- Runs on one end of a plain steel cross pin and carries the pin's push onto a helical cam track. With a second one at the far end, it must also keep the pin from wandering endways.
- All radii are from the toy's upright axis, which the pin crosses at right angles.
- Pin: 5 mm across, its end at 19.9 mm.
- Inner neighbour: the crosshead that holds the pin, ending at 14.9 mm.
- Outer neighbour: a thin edge at 21.6 mm, which moves with the track and which the part may brush.
- Track: two acetal faces 10.3 mm apart, running out to 20.6 mm. One is loaded in the swing, the other in braking.
- Load across the pin: 30 N in play, about 450 N for an instant after a hard blow.
- Greased at assembly, and seldom if ever again.
- 400,000 a year.

Between crosshead and edge there is 6.7 mm, and a cap 6.3 mm long fits with a little play. Its closed end, 1.2 mm thick, stands 0.2 mm off the pin's tip. Two such caps trap the pin, so it needs no groove, head or press fit.

The outside is 10 mm in a 10.3 mm track, so the roller touches one face at a time and can roll. On a 5 mm pin that halves the friction felt at the track. The bore is 5.2 mm.

Acetal slides well on the steel and is moulded along its axis without a slide. The straight part bears on the track over 5 mm. That gives about 25 MPa at 30 N and 95 MPa at 450 N, and the second figure needs a test. The outer end slopes back by 0.7 mm toward its rim. The gate sits in a pit 0.3 mm deep in the tip, where its stub cannot scrape the thin edge.

CAD program (build123d, mm):

```python
"""Roller. A cap on the pin's end. It meets the track along a line of 5 mm: 25 MPa under 30 N, and 95 MPa under 450 N.

Z runs outward along the pin. The open end is at z = 0, which is 15 mm from the toy's upright axis.
"""

from build123d import *

LEAD_IN = 0.3
ROLLER_D = 10
ROLLER_L = 6.3
ROLLER_END = 1.2
ROLLER_CONE = 0.7
ROLLER_TIP_D = 5
GATE_PIT_D, GATE_PIT_H = 3, 0.3  # in the roller's tip: it keeps the gate's vestige off the thin edge
PIN_D = 5
ROLLER_PLAY = 0.2

r, hole, floor = ROLLER_D / 2, (PIN_D + ROLLER_PLAY) / 2, ROLLER_L - ROLLER_END
with BuildPart() as p:
    with BuildSketch(Plane.XZ):
        Polygon((hole + LEAD_IN, 0), (r - LEAD_IN, 0), (r, LEAD_IN), (r, ROLLER_L - ROLLER_CONE), (ROLLER_TIP_D / 2, ROLLER_L),
                (GATE_PIT_D / 2, ROLLER_L), (GATE_PIT_D / 2 - GATE_PIT_H, ROLLER_L - GATE_PIT_H), (0, ROLLER_L - GATE_PIT_H),
                (0, floor), (hole, floor), (hole, LEAD_IN), align=None)
    revolve(axis=Axis.Z)

result = p.part
```
